- Drives the endless rubber track of a 230 kg tracked robot by the lugs on the track's inner face. Sizes are from the shaft's axis and the track's middle plane.
- Track: pitch 38.5 mm along its cords, which lie 3.5 mm outside the inner face. Lugs are 12 mm high and 22 mm wide across the track, and taper from 19.6 mm at the root to 11 mm at the tip.
- The track rides on two drums of 140 mm diameter. Their rims begin 13.5 mm either side of the middle plane; their hubs are turned to suit this part and clamp its faces.
- Shaft: 25 mm, with a key 8 × 7 × 32 mm centred on the middle plane and standing 3 mm proud.
- Torque: 61 N m continuous, 150 N m peak, both ways.
- Mud, grit and rain.
- 40 a year.

The cords run on a circle of 140 + 7 = 147 mm, and 147π / 38.5 gives twelve teeth. The outside is 136 mm, so the track rests on the drums and not on the teeth. Each gap tapers with the lug, leaving about 2.1 mm on each flank and 2 mm under the tip for dirt. A seated lug would do with half that play. But where the track runs straight on or off the drums, the lug turns against the teeth: 14° from there, its tip corner lies 8.7 mm from the gap's middle line, 62 mm out from the shaft's axis. The gap is 9.1 mm to a side there, which lets an unloaded lug pass with 0.35 mm to spare. With 1 mm less on each flank, the teeth would pinch each lug by about 0.65 mm on its way in and out, and grit would wear it there.

The key decides the material. At 150 N m it presses with 12 kN on 3 × 20 mm, or 200 MPa. That is close to the yield of common aluminium, so I take 42CrMo4. The teeth have ample strength: 2.2 kN at a tip bends the 15.5 mm root to about 33 MPa.

The plate is 20 mm thick, nearly as wide as the lugs, and stands clear between the rims. A laser cuts the teeth, as the play allows its accuracy. The bore is reamed and the keyway broached, because these carry the fit. Paint keeps off rust, except on the flanks, which lugs and grit rub bare; a film of rust does no harm to teeth so thick.

The model, in CadQuery:

```python
"""Sprocket."""

import cadquery as cq

KEY_W = 8
KEY_PROUD = 3.3
LUG_HIGH = 12
SPROCKET_D = 140
SPROCKET_T = 20
SPROCKET_TEETH = 12
SHAFT_D = 25

r = SPROCKET_D / 2
sprocket = cq.Workplane("XY").circle(r - 2).circle(SHAFT_D / 2).extrude(SPROCKET_T / 2, both=True)

# clears a lug that turns on its way in and out
notch = (
    cq.Workplane("XY")
    .polyline([(r + 2, 12.6), (r - LUG_HIGH - 2, 7), (r - LUG_HIGH - 2, -7), (r + 2, -12.6)])
    .close()
    .extrude(SPROCKET_T, both=True)
    .edges("|Z and <X")
    .fillet(2)
)
for k in range(SPROCKET_TEETH):
    sprocket = sprocket.cut(notch.rotate((0, 0, 0), (0, 0, 1), k * 360 / SPROCKET_TEETH))

keyway = cq.Workplane("XY").box(SHAFT_D / 2 + KEY_PROUD, KEY_W, SPROCKET_T, centered=(False, True, True))

result = sprocket.cut(keyway)
```
